This is the motor-side half of a toy walker's gearbox, which is also its torso. Positions are (back, up) in mm from the output shaft; depths run from the seam.

Inside are:
- the 2.6 mm output shaft, its collar 7.45 deep
- two fixed 2 mm shafts at (-7.7, 6.4) and (-4.1, 15.3), ending 8.1 deep; their gears start 0.3 and 2.4 beyond the seam
- a 10 mm crank hub at (8.8, 13.1); from there a 2 mm drill shaft rises backward in the seam at 55 degrees, and its 6.4 mm socket leaves through the wall 28 mm along
- a 6 x 12 mm motor at (-15.8, 10.7), tail 12.4 deep, with two 0.6 mm leads that children will tug

The other half brings 2 mm pins at (11, -0.6), (26.5, 28) and (-3.6, 25.9). Outside plug in a shoulder (3.2 mm pins at (2, 27.6) and (9, 27.6)), a neck (2.6 mm, (11.8, 35) and (18.4, 35.4)) and a claw (2.4 mm, (24.2, 11.6)). The leg slides past 11.5 out. The kit also builds three other forms; for them this half carries a 3.6 mm peg at (-12.5, 16.3) and a 4 mm peg at (22.2, 24), ending 19 and 21 out, and a hook for the leads' slack. Output torque reaches 11.5 mN m; 200,000 a year.

Every shaft needs a seat in this half, and 200,000 are made a year, so this is an injection moulding in ABS with 1.3 mm walls and a degree of draft. It serves as the tray in which the gears are laid.

Two 4.2 mm bosses carry the fixed shafts. They reach 0.15 and 2.25 mm past the seam, which leaves 0.15 mm of float to the nearest gear on each shaft. The output shaft runs in a 2.68 mm bore, 3.7 mm long, in place of a bush. Outside it a ring ends 11.3 mm from the seam, and the leg slides on that instead of on the wall.

The motor pushes into a cradle with three ribs, 6.3 mm long and 0.04 mm tight, so it needs no screw. The leads are squeezed in a seam notch that is 0.25 mm deep in each half, pass round a post, and are wedged in a 0.5 mm gap beside a shaft boss. These three places are meant to keep a tug away from the solder.

CAD program (CadQuery, mm):

```python
"""Right housing. The motor side, drawn as a left half and mirrored."""

from math import cos, radians, sin, sqrt, tan
import cadquery as cq


def polar(start, length, angle):
    return (start[0] + length * cos(radians(angle)), start[1] + length * sin(radians(angle)))


WALL = 1.3
RIB = 1.2
DRAFT, SLIM_DRAFT = 1, 0.6  # of walls; of ribs, pegs and sockets
LEAD = 0.3  # lead-in of pegs and sockets
GRIP, SLIP = 0.04, 0.14  # the motor's ribs are so much tighter than its can, and a socket's hole between the ribs so much wider
GRIP_W = 0.25
PEG_GRIP = 0.1
PEG_GRIP_W = 0.1
PEG_GRIP_L = 1.2
PLAY, SNUG, FINE = 0.25, 0.15, 0.08  # a running bore is so much larger than its shaft: idle pivots, moulded journals, steel shafts
FLOAT = 0.15  # of gears, shafts and wheels along their axes, each way
MODULE = 0.4
SHIFT = 0.3  # plus on pinions, minus on wheels
MOTOR_TEETH = 8
PINION_TEETH = 10
GEAR_TEETH = 38
OUTPUT_TEETH = 40
FIRST_ANGLE, SECOND_ANGLE, MOTOR_ANGLE, DRILL_ANGLE = 140, 68, 152, 55
OUTPUT_STEP = 360 / OUTPUT_TEETH
SHORT_ANGLE = 6.25 * OUTPUT_STEP  # with the quarter step a tooth meets a gap of the same gear, turned over
LONG_AT = (0, 0)
FIRST_AT = polar(LONG_AT, MODULE * (PINION_TEETH + OUTPUT_TEETH) / 2, FIRST_ANGLE)
SECOND_AT = polar(FIRST_AT, MODULE * (PINION_TEETH + GEAR_TEETH) / 2, SECOND_ANGLE)
MOTOR_AT = polar(FIRST_AT, MODULE * (MOTOR_TEETH + GEAR_TEETH) / 2, MOTOR_ANGLE)
SHORT_AT = polar(LONG_AT, MODULE * (OUTPUT_TEETH - 2 * SHIFT), SHORT_ANGLE)
GEAR_X, GEAR_STEP = 0.3, 2.1  # the first gear on the fixed shafts, and from one to the next
DRILL_START = 3.4
DRILL_RIBS, DRILL_RIB_W, DRILL_NOSE = (9.4, 14), 6, 28
SOCKET_D = 6.4
SHAFT_D, SHAFT_L, SHAFT_X = 2, 18, -8.1
SHAFT_SEAT_D = 2.02
SHANK_D = 2.6
BEARING_X = (7.6, 11.3)
MOTOR_D, MOTOR_L, MOTOR_X = 6, 12, -0.4
TAG_ANGLE = 25
PINCH, CAPSTAN_D = 0.5, 3.2  # strain relief: each lead is squeezed in such a gap, and wound round a bar
WHEEL_MODULE, WHEEL_TEETH = 0.8, 34
WHEEL_R = WHEEL_MODULE * (WHEEL_TEETH + 2) / 2
WHEEL_PITCH = WHEEL_MODULE * WHEEL_TEETH + 0.2  # the robot's weight closes the joints' play by so much
HIP = WHEEL_R + WHEEL_PITCH  # the long shaft above the floor
CRANK_D = 10
TORSO = [(-23.2, 10), (-7.5, -10.2), (6.5, -10.2), (18.5, 6), (22, 13.5), (27.5, 21), (25.5, 28.5), (17, 31.5), (-1.3, 31.5), (-17.8, 16.8), (-21.8, 14.6)]
NAPE = [(-0.5, 29), (12, 22), (24, 19), (31, 25.5), (31, 31.9), (19, 40.3), (12, 38.4), (3, 34.3)]
TORSO_X, NAPE_X, BEVEL = 10.5, 7.5, 1.5
POSTS, POST_D, POST_PIN_D = [(11, -0.6), (26.5, 28), (-3.6, 25.9)], 4.2, 2
MOTOR_BOSS_X, CRADLE_X = 13.6, 3
RING_D = (13.6, 16)  # the leg slides on this ring
FRONT_PEG, REAR_PEG = ((-12.5, 16.3), 3.6, 19), ((22.2, 24), 4, 21)  # place, diameter, end
EYE_AT, EYE_D, EYE_X, EYE_BAR_D = (-20, 19), 4.8, (3, 5), 2.6
FORK_LUG = [(-19, 5.5), (-22.2, 3), (-21.4, 2), (-19.8, 3.2), (-18.8, 1.9), (-20.4, 0.7), (-19.6, -0.3), (-16.3, 2.2)]
FORK_LUG_X = (6, 8.2)
BELLY_LUG, BELLY_LUG_R, BELLY_LUG_X = [(-10.6, -5.6), (-12.8, -7.4), (-10.2, -10.8), (-7.8, -9)], 0.6, 3
CLAW_AT, CLAW_LUG_D, CLAW_LUG_X, CLAW_PIN_D = (24.2, 11.6), 5, 3, 2.4
SIGHT_HOLES = [((-10.5, -0.5), 2), ((-5.5, 21), 2.4), ((16.5, 21.5), 2.4)]
WINDOW_AT, WINDOW = (-10, 11), 2.2
HOOK, HOOK_R = [(0, -0.5), (0, 2.3), (4.2, 2.3), (4.2, 1.2), (1.1, 1.2), (1.1, -0.5)], 0.6
HOOK_AT, HOOK_ANGLE, HOOK_X = (-10, 23.7), 42, 1
NOTCH_AT, NOTCH, NOTCH_ANGLE = (6.5, 35.3), 1.6, 25  # the closed halves pinch the leads here, one behind the other
CAPSTAN_AT, LEAD_PIN_D, LEAD_PIN_ANGLE, LEAD_X = (4.2, 23.4), 1.6, 110, 5  # the leads' way to the motor
SHOULDER_PINS, SHOULDER_PIN_D = [(2, 27.6), (9, 27.6)], 3.2
HEAD_AT, HEAD_PITCH = (6.2, 83.6), 8
NECK_PINS = [(6.5, -6), (13, -4.6)]
NECK_PIN_D = 2.6


def outward(x, at, angle=0):
    """A workplane that looks along +x, its own x axis turned by the angle."""
    return cq.Workplane(cq.Plane((x, *at), (0, *polar((0, 0), 1, angle)), (1, 0, 0)))


def inward(x, at, angle=0):
    return cq.Workplane(cq.Plane((x, *at), (0, *polar((0, 0), 1, angle)), (-1, 0, 0)))


def put(tool, workplane):
    return tool.val().moved(workplane.plane.location)


def inset(points, by):
    """The counterclockwise polygon with every side moved inward."""
    moved = []
    for before, point, after in zip(points[-1:] + points[:-1], points, points[1:] + points[:1]):
        a, b = (cq.Vector(p[1] - q[1], q[0] - p[0], 0).normalized() for p, q in ((before, point), (point, after)))
        shift = (a + b) * (by / (1 + a.dot(b)))
        moved.append((point[0] + shift.x, point[1] + shift.y))
    return moved


def drafted(x, points, length):
    """A polygon raised along x, with drafted walls and sharp corners."""
    root = cq.Wire.makePolygon([cq.Vector(x, *p) for p in points], close=True)
    crest = cq.Wire.makePolygon([cq.Vector(x + length, *p) for p in inset(points, length * tan(radians(DRAFT)))], close=True)
    return cq.Workplane(obj=cq.Solid.makeLoft([root, crest], True))


def turned(points):
    """A profile of radii and heights, revolved about z."""
    return cq.Workplane("XZ").polyline(points).close().revolve(360, (0, 0, 0), (0, 1, 0))


def peg(d, length, fit=3):
    """A peg along z: a drafted shank, a straight end that fits, and a lead-in."""
    shank = length - fit
    root = [(d / 2 + shank * tan(radians(SLIM_DRAFT)), 0), (d / 2, shank)]
    return turned([(0, 0), *root, (d / 2, length - LEAD), (d / 2 - LEAD, length), (0, length)])


def bore(d, depth, fit=3):
    """The room of a plain bore along z: a lead-in, a drafted mouth, and a straight end that fits."""
    mouth = max(depth - fit - LEAD, 0)
    wide = d / 2 + mouth * tan(radians(SLIM_DRAFT))
    return turned([(0, 0), (wide + LEAD, 0), *([(wide, LEAD)] if mouth else []), (d / 2, LEAD + mouth), (d / 2, depth), (0, depth)])


def socket(d, depth, reach, grip=PEG_GRIP_L, tight=PEG_GRIP, crest=PEG_GRIP_W):
    """The room of a push fit along z for a peg that goes in so far: a drafted bore that pilots it, and three pointed ribs that grip its end.
    The boss springs between the ribs, so that they last through rebuilding."""
    start, r, mouth = reach - LEAD - grip, (d - tight) / 2, (d + SLIP) / 2 + depth * tan(radians(SLIM_DRAFT))
    room = turned([(0, 0), (mouth + LEAD, 0), (mouth, LEAD), ((d + SLIP) / 2, depth), (0, depth)])
    tip = r - crest / 2
    half = (sqrt(2 * r**2 - tip**2) - tip) / 2  # half the width of the rib's blunted point
    rib = (
        cq.Workplane("XY", origin=(0, 0, start))
        .moveTo(tip + half, half)
        .threePointArc((r, 0), (tip + half, -half))
        .lineTo(tip + 0.5, -0.5)
        .lineTo(tip + 0.5, 0.5)
        .close()
        .extrude(depth - start)
    )
    for angle in (30, 150, 270):
        room = room.cut(rib.rotate((0, 0, 0), (0, 0, 1), angle))
    return room


HEAD = cq.Location((0, *HEAD_AT), (1, 0, 0), -HEAD_PITCH)
NECK_HOLES = [(y, z - HIP) for _, y, z in ((HEAD * cq.Location((0, *at))).toTuple()[0] for at in NECK_PINS)]


def gearbox_body(wall):
    """The left half, less so much wall."""
    torso, nape = (
        drafted(0, inset(points, wall), width - wall).faces(">X").edges().chamfer(BEVEL - 0.55 * wall)
        for points, width in ((TORSO, TORSO_X), (NAPE, NAPE_X))
    )
    return torso.union(nape)


inner, tail = TORSO_X - WALL, MOTOR_L - MOTOR_X

# What the two halves share, drawn as the left one
belly_lug = (
    cq.Workplane("YZ").polyline(BELLY_LUG).close().extrude(BELLY_LUG_X)
    .edges("|X").edges("<Y or <Z").fillet(BELLY_LUG_R)
)
hook = (
    cq.Workplane("YZ").polyline(HOOK).close().extrude(HOOK_X)
    .edges("|X").edges("<Y and >Z").fillet(HOOK_R)
    .rotate((0, 0, 0), (1, 0, 0), HOOK_ANGLE)
    .translate((0, *HOOK_AT))
)
part = (
    gearbox_body(0)
    .union(outward(0, EYE_AT).circle(EYE_BAR_D / 2).extrude(EYE_X[0]))
    .union(outward(EYE_X[0], EYE_AT).circle(EYE_D / 2).extrude(EYE_X[1] - EYE_X[0]))
    .union(outward(EYE_X[0], polar(EYE_AT, EYE_D / 2 - 0.4, -50), -50).rect(EYE_D - 0.8, EYE_D - 1).extrude(EYE_X[1] - EYE_X[0]))
    .cut(inward(EYE_X[1], EYE_AT).circle((EYE_BAR_D - 0.4) / 2).extrude(1))
    .union(drafted(FORK_LUG_X[0], FORK_LUG, FORK_LUG_X[1] - FORK_LUG_X[0]))
    .union(belly_lug)
    .union(outward(0, CLAW_AT).circle(CLAW_LUG_D / 2).extrude(CLAW_LUG_X))
    .union(outward(0, polar(CLAW_AT, 2.5, 155), 155).rect(CLAW_LUG_D - 1, CLAW_LUG_D - 1).extrude(CLAW_LUG_X))
    .union(hook)  # takes the leads' slack in the low forms
    .cut(gearbox_body(WALL))
    .cut(put(socket(CLAW_PIN_D, CLAW_LUG_X, CLAW_LUG_X - 0.2), inward(CLAW_LUG_X, CLAW_AT)))
)
for at, d, end in (FRONT_PEG, REAR_PEG):  # for the other forms
    part = part.union(put(peg(d, end - TORSO_X + 0.5, 1), outward(TORSO_X - 0.5, at)))
    part = part.cut(inward(end, at).circle((d - 2) / 2).extrude(3 * (d - 2), taper=SLIM_DRAFT))

boss = MOTOR_D / 2 + RIB
motor_boss = (
    cq.Workplane("XY", origin=(0, *MOTOR_AT))
    .polyline([(inner, 0), (inner, boss + 0.15), (MOTOR_BOSS_X, boss + 0.08), (MOTOR_BOSS_X, 0)])
    .close()
    .revolve(360, (0, 0, 0), (1, 0, 0))
    .faces(">X").edges().fillet(0.5)
)
part = (
    part.union(motor_boss)
    .union(outward(TORSO_X, LONG_AT).circle(RING_D[1] / 2).circle(RING_D[0] / 2).extrude(BEARING_X[1] - TORSO_X))
    .union(inward(inner, CAPSTAN_AT).circle((CAPSTAN_D + 0.1) / 2).extrude(inner, taper=SLIM_DRAFT))  # the leads make a turn round this post
)
for at in POSTS:
    length = (NAPE_X if at[0] > 20 else TORSO_X) - RIB
    part = part.union(inward(length, at).circle(POST_D / 2).extrude(length, taper=SLIM_DRAFT))
for along in DRILL_RIBS:  # bearings of the drill shaft
    part = part.union(
        inward(inner, polar(SHORT_AT, along, DRILL_ANGLE), DRILL_ANGLE).rect(RIB + 0.1, DRILL_RIB_W).extrude(inner, taper=SLIM_DRAFT)
    )


def drill(along):
    """A workplane across the drill shaft."""
    return cq.Workplane(cq.Plane((0, *polar(SHORT_AT, along, DRILL_ANGLE)), (1, 0, 0), (0, *polar((0, 0), 1, DRILL_ANGLE))))


part = part.cut(drill(DRILL_START).circle((SHAFT_D + 0.2) / 2).extrude(SHAFT_L))
part = part.cut(drill(DRILL_NOSE).circle((SOCKET_D + PLAY) / 2).extrude(2 * WALL, both=True))
for places, d, face in ((SHOULDER_PINS, SHOULDER_PIN_D, TORSO_X), (NECK_HOLES, NECK_PIN_D, NAPE_X)):
    for at in places:
        part = part.union(inward(face - WALL, at).circle(d / 2 + RIB).extrude(3 - WALL, taper=DRAFT))
        part = part.cut(put(socket(d, 3, 3), inward(face, at)))
part = part.cut(put(bore(CRANK_D + SNUG, WALL), outward(inner, SHORT_AT)))
for at, d in SIGHT_HOLES:
    part = part.cut(inward(TORSO_X, at).circle(d / 2).extrude(WALL))
part = part.cut(outward(0, NOTCH_AT, NOTCH_ANGLE).rect(NOTCH, 4).extrude(PINCH / 2))

# The motor side
channel = polar(MOTOR_AT, MOTOR_D / 2, TAG_ANGLE)
for at, steps in ((FIRST_AT, 0), (SECOND_AT, 1)):
    end = FLOAT - GEAR_X - steps * GEAR_STEP
    part = part.union(inward(inner, at).circle(POST_D / 2).extrude(inner - end, taper=SLIM_DRAFT))
    part = part.cut(put(bore(SHAFT_SEAT_D, -SHAFT_X - end, 2.2), outward(end, at)))

lead_pin_at = polar(SECOND_AT, (POST_D + LEAD_PIN_D) / 2 + PINCH - 0.1, LEAD_PIN_ANGLE)
lead_floor_at = polar(SECOND_AT, (POST_D + PINCH) / 2, LEAD_PIN_ANGLE)
window_depth = MOTOR_BOSS_X - tail
window_w = 2.2 + 2 * window_depth * tan(radians(2 * DRAFT))  # at its wide inner end
part = (
    part.union(outward(BEARING_X[0], LONG_AT).circle(SHANK_D / 2 + WALL).extrude(BEARING_X[1] - BEARING_X[0]))  # bearing of the long shaft
    .cut(put(bore(SHANK_D + FINE, BEARING_X[1] - BEARING_X[0], 4), outward(BEARING_X[0], LONG_AT)))
    .union(inward(inner, lead_pin_at).circle(LEAD_PIN_D / 2).extrude(inner - LEAD_X + 1, taper=SLIM_DRAFT))  # wedges the leads, away from the gears
    .union(inward(inner, lead_floor_at, LEAD_PIN_ANGLE).rect(LEAD_PIN_D, RIB).extrude(inner - LEAD_X - 0.7, taper=SLIM_DRAFT))  # floor of that gap
    .cut(inward(TORSO_X, WINDOW_AT, DRILL_ANGLE).rect(WINDOW, WINDOW).extrude(WALL))
    .cut(inward(0.2, polar(SECOND_AT, -POST_D / 2, SECOND_ANGLE), SECOND_ANGLE).rect(POST_D, 2 * POST_D).extrude(2 * GEAR_STEP))  # clears the first gear
    .union(inward(inner, MOTOR_AT).circle(MOTOR_D / 2 + RIB + 0.1).extrude(inner - CRADLE_X, taper=DRAFT))  # the motor's cradle
    .union(outward(inner, channel, TAG_ANGLE).rect(5, 5).extrude(MOTOR_BOSS_X - inner, taper=DRAFT))
    .cut(put(socket(MOTOR_D, tail - CRADLE_X, tail - CRADLE_X, 6, GRIP, GRIP_W), outward(CRADLE_X, MOTOR_AT, TAG_ANGLE + 30)))
    .cut(outward(CRADLE_X, channel, TAG_ANGLE).rect(3.2, 2.8).extrude(tail + 0.2 - CRADLE_X, taper=SLIM_DRAFT))  # for the leads
    .cut(outward(tail, MOTOR_AT, DRILL_ANGLE).rect(window_w, window_w).extrude(window_depth, taper=2 * DRAFT))
)
for at in POSTS:
    part = part.cut(put(socket(POST_PIN_D, 3.3, 3), outward(0, at)))
    part = part.cut(outward(3.3, at).circle((POST_PIN_D - 0.3) / 2).extrude(2.6, taper=DRAFT))

result = part.mirror("YZ")
```
